A pocket lighter opens when its button pushes a leaf-spring catch inward. This pin joins the two. 30,000 are needed a year.

Distances run outward along the pin's axis from the catch's outer face.
- Catch: 0.3 mm thick, with a slot of 2.4 by 1.35 mm. It pushes the pin outward.
- Bush: bore 2.1 mm, from 1.0 to 5.3.
- Stroke: 1.2 mm inward, with up to 10 N.
- A bought DIN 6799 clip, size 1.5 and 0.4 mm thick, bears on the bush's inner end at rest.
- Button: a nut, M2 × 0.4, 2.1 mm long, lying from 6.5 to 8.6 at rest, with a 90 degree countersink, 2.6 mm across, in its outer end. The owner screws it inward against the bush to lock the lid. The pin must not turn with it, and the button must never come off.
- The pin goes in from outside with the button already on. Sweat and pocket damp reach it.

The outer end is bare to the hand and can't be plated after fitting, so I use 304 stainless. It is cold-headed wire, 2.0 mm in diameter, with a rolled thread. Rolling raises the crests, so the length to be threaded is first reduced to the pitch diameter, about 1.7 mm. Rolled on the full 2.0 mm, the thread would come out over 2.2 mm across, too big for the button and for the bush.

The inner 1.0 mm is flattened to 1.2 mm. These flats enter the catch's slot and stop the pin turning, while the shoulder behind them pushes on the leaf. The flats reach 0.7 mm past the catch, so they stay engaged.

The clip's groove, 1.5 mm in diameter and 0.45 mm wide, starts 0.6 mm from the shoulder. That puts the clip against the bush at 1.0 mm.

The thread runs from 4.7 to 8.6 mm, which lets the button travel the full 1.2 mm to the bush in three turns. The outer tip is then peened into the button's countersink, spreading to 2.6 mm, so the button can be screwed in but not off.

CAD program (FreeCAD, mm):

```python
"""Button stem. Its tip is peened over the button on the bench; it then goes in from outside, and a clip keeps it."""

import FreeCAD as App
import Part
from FreeCAD import Vector

CASE_R = 25.4
BUTTON_L = 2.1
STROKE = 1.2
STEM_D = 2.0
CATCH_AT, KEY, KEY_L, CLIP_AT = 20.5, 1.2, 1.0, 0.6
CLIP_BORE = 1.5
GROOVE_W = 0.45
FLANGE_T = 0.4
BUTTON_AT = CASE_R + FLANGE_T + STROKE
STEM_L = BUTTON_AT + BUTTON_L - CATCH_AT
PEEN = 0.3

profile = Part.makePolygon([
    Vector(0, 0, -KEY_L),
    Vector(STEM_D / 2, 0, -KEY_L),
    Vector(STEM_D / 2, 0, CLIP_AT),
    Vector(CLIP_BORE / 2, 0, CLIP_AT),
    Vector(CLIP_BORE / 2, 0, CLIP_AT + GROOVE_W),
    Vector(STEM_D / 2, 0, CLIP_AT + GROOVE_W),
    Vector(STEM_D / 2, 0, STEM_L - PEEN),
    Vector(STEM_D / 2 + PEEN, 0, STEM_L),
    Vector(0, 0, STEM_L),
    Vector(0, 0, -KEY_L),
])
stem = Part.Face(profile).revolve(Vector(0, 0, 0), Vector(0, 0, 1), 360)

key_flats = [
    Part.makeBox(2 * STEM_D, STEM_D, 2 * KEY_L, Vector(-STEM_D, y, -2 * KEY_L))
    for y in (KEY / 2, -KEY / 2 - STEM_D)
]

result = stem.cut(key_flats)
Part.show(result)
```
